Please design the hand grip for the feed levers of a portable drilling machine. There are three levers, so we need 6,000 grips a year.

The lever is a 12 mm steel bar. Its end is turned down to an M10 thread of 1.5 mm pitch and 23 mm length, with a run-out at the shoulder. Take that shoulder as the datum: the grip screws down onto it, and the middle of the hand should lie about 34 mm beyond it.

The operator pulls with up to 150 N in normal drilling and 250 N at the worst, square to the lever, and shifts from one grip to the next as the levers turn. He may wear gloves. The grips meet oil, coolant and chips, outdoors from -10 to 40 °C.

A hand that moves from lever to lever needs a shape it finds at once and doesn't slip off. The grip is 68 mm long, so its middle lies at 34. It widens from 18 mm at the neck to a round end of 32 mm, which stops the hand.

Bakelite stands oil and coolant, and feels less cold than metal. It is pressed in a mould that parts at the widest place; the taper and the round end both draw from there.

The M10 thread is moulded in, and its core unscrews. The first 2.5 mm are left plain for the run-out on the lever. The thread goes 26 mm deep, 3 more than the stud, so the grip meets the shoulder before the stud meets the bottom. The core continues to 56 mm, which takes material out of the thick end.

At the stud's end the grip is 24.3 mm across, with a 10 mm bore. With 250 N at the round end's centre, 29 mm further out, it bends with 7,250 / 1,370 = 5.3 MPa, which is little for bakelite.

The part in build123d (millimetres):

```python
"""Grip."""

from build123d import *

X = Vector(1, 0, 0)
CUT = Mode.SUBTRACT
GRIP_D, GRIP_NECK, GRIP_L, GRIP_THREAD, GRIP_RUN_OUT = 32, 18, 68, 23, 2.5


def outline(plane, *corners):
    """A polygon of (u, v) or (u, v, corner radius)."""
    points = [c[:2] for c in corners]
    if sum(a[0] * b[1] - b[0] * a[1] for a, b in zip(points, points[1:] + points[:1])) < 0:
        points.reverse()
    with BuildSketch(plane) as sketch:
        Polygon(*points, align=None)
        for u, v, r in (c for c in corners if len(c) > 2):
            fillet(sketch.vertices().sort_by_distance((u, v, 0))[0], r)
    return sketch.sketch


def turned(*profile, mode=Mode.ADD):
    """A closed profile of (diameter, z) or (diameter, z, corner radius), turned about z."""
    revolve(outline(Plane.XZ, *((p[0] / 2, *p[1:]) for p in profile)), Axis.Z, mode=mode)


r, centre = GRIP_D / 2, GRIP_L - GRIP_D / 2
with BuildPart() as grip:
    with BuildSketch(Plane.XZ):
        with BuildLine():
            waist = Vector(0, centre) + X.rotate(Axis.Z, -8) * r
            Polyline((0, GRIP_L), (0, 0), (GRIP_NECK / 2, 0), waist)
            ThreePointArc(waist, Vector(0, centre) + X.rotate(Axis.Z, 45) * r, (0, GRIP_L))
        make_face()
    revolve(axis=Axis.Z)
    turned((0, 0), (10.4, 0), (10.2, GRIP_RUN_OUT), (10, GRIP_RUN_OUT), (10, GRIP_THREAD + 3), (8, GRIP_THREAD + 3), (7, centre + 4, 3), (0, centre + 4), mode=CUT)  # moulded M10

result = grip.part
```
